- Insulating guard between a controller board and the metal deck of a teaching robot. Pupils should still see the circuit.
- Origin: the controller's centre in plan; x and y in mm.
- Controller above: 71 × 47, held by four M3 screws at (±32, ±20), with 6 high spacers, 7 across, between it and this part.
- Below: hexagon pillars, 4.7 across flats and 6 high, at the same four points.
- Under the controller's −x edge hang the battery socket, 6.1 high, at x −35.3 to −28.3 and y 5.8 to 13.2, and two motor sockets, 5.5 high, at y −13.5 to 4. All three are entered from −x, and their leads come up from the deck at that edge. Fingers must reach the plugs.
- Other parts beneath the board hang down 5.5 at most.
- Load: screw clamping and light finger pressure.
- 3,000 a year, assembled by hand.

The gap under the board is 6 mm and the battery socket is 6.1 high, so a full rectangle would foul it. The panel is therefore cut away at that edge: 9 mm deep and 30 long, which clears all three sockets, their leads and a fingertip.

The same notch is repeated on the other side. The panel then fits whichever way round or up it is laid, and nobody can assemble it wrongly.

Clear acrylic insulates and leaves the circuit visible. A laser cuts it from 1.5 mm sheet without a tool, and no bending follows. Elsewhere the outline matches the board, 71 × 47 with 3.5 corners, and covers the remaining parts. The four holes are 3.2 for M3, with 3.4 of material between each hole and the notch. Between the notches the panel is still 53 wide.

The part in FreeCAD (millimetres):

```python
"""Lower panel."""

import FreeCAD as App
import Part
from FreeCAD import Vector

M3_HOLE = 3.2
BOARD_W, BOARD_CORNER = 71, 3.5
BOARD_L = 47
STACK_HOLES = [(sx * (BOARD_W / 2 - BOARD_CORNER), sy * (BOARD_L / 2 - BOARD_CORNER)) for sy in (-1, 1) for sx in (-1, 1)]
PANEL_T = 1.5
PLUG_NOTCH_W, PLUG_NOTCH_DEPTH = 30, 9  # in the lower panel


def rounded_plate(width, length, radius, x=0):
    plate = Part.makeBox(width, length, PANEL_T, Vector(x - width / 2, -length / 2, 0))
    corners = [e for e in plate.Edges if e.BoundBox.ZLength > PANEL_T / 2]
    return plate.makeFillet(radius, corners)


panel = rounded_plate(BOARD_W, BOARD_L, BOARD_CORNER)
for x, y in STACK_HOLES:
    panel = panel.cut(Part.makeCylinder(M3_HOLE / 2, PANEL_T, Vector(x, y, 0)))
for side in (-1, 1):  # room for the battery's socket and a finger, whichever way round it lies
    panel = panel.cut(rounded_plate(2 * PLUG_NOTCH_DEPTH, PLUG_NOTCH_W, 2, side * BOARD_W / 2))

result = panel.removeSplitter()
Part.show(result)
```
